Design the lower half of a small sensor housing that rides on top of a toy quadcopter. Its upper half meets it at the seam, which is height zero, with an outline of 22.6 x 30 mm; x runs left and y rearward from the centre. Four 3 mm infrared LEDs lie with their axes in the seam and look out through the middle of each side. The circuit board, 19 x 26.4 x 0.8 mm, has its underside at -3.0 mm, with a connector hanging 1.6 mm below it. On its top, in the middle, stands an infrared receiver that looks up. Two 1.7 mm screws rise through everything into the upper half at (5.7, -9.3) and (-5.7, 7.3). Locating tips from above reach -1.2 mm in the inner corners, out to x = 10.1 and y = 13.8. The support below is flat at -7.6 mm, and a ribbon enters there between x = ±3.8, y = -7.2 to -2.4. Output is 200,000 a year.

Putting the seam on the LEDs' axes pays off in the tool: each half gets half of every round hole, open at the parting, so no slides are needed. The holes are 3.2 mm, widened to 5.2 mm at the skin so the light can spread.

The shell is ABS pigmented with carbon black, with 1.1 mm walls and 1.5° of draft. Carbon black keeps stray light from leaking through the walls toward the receiver; many black dyes let infrared pass. The inner corners leave room for the upper half's tips, which line the two up.

Inside, the floor lies 3.5 mm under the board, enough for the connector and its plug. Two posts with 1.9 mm holes carry the board at the screws, so tightening clamps it between posts and upper half without bending it. Two thin pins, 2 mm thick, support it on the other diagonal. A 7.6 x 4.8 mm window in the floor admits the ribbon. The long lower edges are rounded by 3 mm.

The model, in build123d:

```python
"""Cube base, the lower half of the sensor housing. The seam, the brief's height zero, lies at z = 46.4 here."""

import math
from functools import cache
from build123d import *

THIN = 1.1  # wall
DRAFT, RIB_DRAFT = 1.0, 0.6
CLEAR = 1.9
BOSS_D = 3.8
CUBE_W = 22.6
CUBE_L = 30
CUBE_LOW = 38.8
CUBE_SEAM = 46.4
CUBE_LOW_R = 3
CUBE_HOLE_D, CUBE_SINK_D, CUBE_SINK = 3.2, 5.2, 0.5
CUBE_SCREWS, PLINTH_SCREWS = [(5.7, -9.3), (-5.7, 7.3)], [(-5.2, -9), (5.2, 6)]
CUBE_WINDOW = (-3.8, 3.8, -7.2, -2.4, 1)
IR_BOARD_Z = 43.4
EMITTER_BACK = 6.5


def slope(degrees):
    return math.tan(math.radians(degrees))


def outline(corners, z, inset=0.0):
    """A closed outline at height z through corners (x, y, radius), set in by inset."""
    points = [Vector(c[0], c[1], z) for c in corners]
    hand = math.copysign(1, sum(a.cross(b).Z for a, b in zip(points, points[1:] + points[:1])))
    runs = []
    for k, corner in enumerate(corners):
        come, go = (points[k] - points[k - 1]).normalized(), (points[(k + 1) % len(points)] - points[k]).normalized()
        turn = math.atan2(come.cross(go).Z, come.dot(go))
        at = points[k] + Vector(-(come + go).Y, (come + go).X) * (hand * inset / (1 + come.dot(go)))
        if len(corner) < 3 or not corner[2]:
            runs.append([at])
            continue
        radius = max(corner[2] - inset * math.copysign(1, turn * hand), 0.3)
        leg = radius * math.tan(abs(turn) / 2)
        runs.append([at - come * leg, at + (go - come).normalized() * (radius / math.cos(turn / 2) - radius), at + go * leg])
    edges = []
    for run, following in zip(runs, runs[1:] + runs[:1]):
        if len(run) > 1:
            edges.append(Edge.make_three_point_arc(*run))
        edges.append(Edge.make_line(run[-1], following[0]))
    return Wire(edges)


def stack(corners, levels):
    """A straight loft through one outline at levels (z, inset)."""
    return Solid.make_loft([outline(corners, z, inset) for z, inset in levels], ruled=True)


def prism(corners, z0, z1, inset=0.0, draft=DRAFT):
    """An outline at z0, narrowing toward z1."""
    return stack(corners, [(z0, inset), (z1, inset + abs(z1 - z0) * slope(draft))])


def rect(x0, x1, y0, y1, radius=0):
    return [(x0, y0, radius), (x1, y0, radius), (x1, y1, radius), (x0, y1, radius)]


def centred(width, length, radius=0):
    return rect(-width / 2, width / 2, -length / 2, length / 2, radius)


def pin(x, y, d, z0, z1, draft=RIB_DRAFT):
    """A boss or a cored hole, d across at z0 and narrowing toward z1."""
    plane = Plane((x, y, z0), x_dir=(0.6, 0.8, 0), z_dir=(0, 0, math.copysign(1, z1 - z0)))
    if not draft:
        return Solid.make_cylinder(d / 2, abs(z1 - z0), plane)
    return Solid.make_cone(d / 2, d / 2 - abs(z1 - z0) * slope(draft), abs(z1 - z0), plane)


def turned(profile, x=0.0, y=0.0):
    """A body of revolution about an upright axis, from (radius, z)."""
    face = Face(Wire.make_polygon([(0.6 * r, 0.8 * r, z) for r, z in profile]))
    return Pos(x, y) * Solid.revolve(face, 360, Axis.Z)


def cube_half(z1, radius, wall=0.0):
    """Half the cube, from its seam to z1: the long edges are well rounded, the ends' edges lightly."""
    way = math.copysign(1, z1 - CUBE_SEAM)
    body = prism(centred(CUBE_W, CUBE_L), CUBE_SEAM - way * bool(wall), z1 - way * wall, wall, 1.5)
    body = body.fillet(radius - wall, body.faces().sort_by(Axis.Z)[-1 if way > 0 else 0].edges().filter_by(Axis.Y))
    if wall:
        return body
    ends = body.faces().sort_by(Axis.Y)
    return body.fillet(1.2, [e for face in (ends[0], ends[-1]) for e in face.edges() if abs(e.center().Z - CUBE_SEAM) > 0.1])


EMITTERS = [(turn, (CUBE_L if turn % 180 else CUBE_W) / 2 - EMITTER_BACK) for turn in (0, 90, 180, 270)]  # the way each looks, and its legs' distance from the middle


def emitter_holes():
    """A countersunk hole in each wall."""
    hole = turned([(0, -2), (CUBE_HOLE_D / 2, -2), (CUBE_HOLE_D / 2, -CUBE_SINK), (CUBE_SINK_D / 2, 0), (CUBE_SINK_D / 2, 1), (0, 1)])
    return [Rot(0, 0, turn) * Pos(reach + EMITTER_BACK, 0, CUBE_SEAM) * Rot(0, 90, 0) * hole for turn, reach in EMITTERS]


@cache
def make_cube_base():
    with BuildPart() as base:
        add(cube_half(CUBE_LOW, CUBE_LOW_R))
        add([cube_half(CUBE_LOW, CUBE_LOW_R, THIN), *emitter_holes()], mode=Mode.SUBTRACT)
        # posts under the board
        add([pin(x, y, BOSS_D + 0.2, CUBE_LOW + 0.6, IR_BOARD_Z) for x, y in CUBE_SCREWS] + [pin(x, y, 2, CUBE_LOW + 0.6, IR_BOARD_Z) for x, y in PLINTH_SCREWS])
        add([pin(x, y, CLEAR, CUBE_LOW - 1, CUBE_SEAM, 0) for x, y in CUBE_SCREWS] + [prism(rect(*CUBE_WINDOW), CUBE_LOW - 1, CUBE_LOW + 2, draft=0)], mode=Mode.SUBTRACT)
    return base.part


result = make_cube_base()
```
